This piece holds two guide rollers in the floor of a spray booth, where they centre a wagon as it rolls in. Its top must lie flush with the finished floor, in a pocket 700 mm long, 350 wide and 20 deep over a concrete slab; measured from the middle of that top face, the rollers stand on round posts of 50 mm diameter, 183 to either side along the pocket, and one roller at a time is pushed outward with up to 30 kN, 80 above the floor. Wash water and paint reach it, people walk over it, and one is needed a year.

The push wants to slide the plate and tip it: 30 kN × 0.1 m = 3 kNm about its underside. A sawn length of 300 × 20 flat in S355 fills the pocket's depth, so the top comes flush without machining.

Six M12 anchors hold it, in two rows 250 apart and at 0 and ±260 along the plate. The outer pairs stand beyond the posts and share in the sliding, which puts 5 kN on each anchor. A push on one roller presses the plate's near end on the slab and lifts the plate inside that post. At 20 thick it bends too easily to bring the far pair in, so the middle pair holds it, on a lever of 300 to the plate's end: 3 kNm / 0.3 m = 10 kN, or at least 5 kN of pull on each of the two. The anchors are chosen for pull and sliding at once, with a margin for the prying of the bent plate. The holes are countersunk to 27, so no head stands up where people walk. The plate alone would leave a groove 20 deep round it, 50 wide at the ends and 25 at the sides, which would catch a foot and hold water; 1.3 litres of non-shrink mortar fill it flush once the plate is anchored. The anchors take the whole push without the mortar's help.

The length of 600 leaves 40 beyond the outer holes' centres. Hot-dip zinc goes on after the posts are welded, and protects the welds too.

CAD program (CadQuery, mm):

```python
"""Roller plate. The origin is in the middle of its thickness, 10 below the middle of its top face; X runs along the pocket, and Z is up.
Once it is anchored, the pocket round it is filled with mortar, flush with its top."""

import cadquery as cq

CLEAR = {5: 5.5, 6: 6.6, 8: 9, 12: 13.5, 16: 17.5, 20: 22, 24: 26}  # ISO 273, medium
SINK = {8: 18, 12: 27}  # ISO 10642
TRACK_W = 300
TRACK_T = 20
ROLLER_PLATE_L = 600
ROLLER_ANCHOR_X = 260
ANCHOR_Y = 125
ROLLER_PLATE_HOLES = [(x, s * ANCHOR_Y) for x in (-ROLLER_ANCHOR_X, 0, ROLLER_ANCHOR_X) for s in (-1, 1)]


plate = (
    cq.Workplane("XY")
    .box(ROLLER_PLATE_L, TRACK_W, TRACK_T)
    .faces(">Z")
    .workplane(origin=(0, 0, TRACK_T / 2))
    .pushPoints(ROLLER_PLATE_HOLES)
    .cskHole(CLEAR[12], SINK[12], 90)
)

result = plate
```
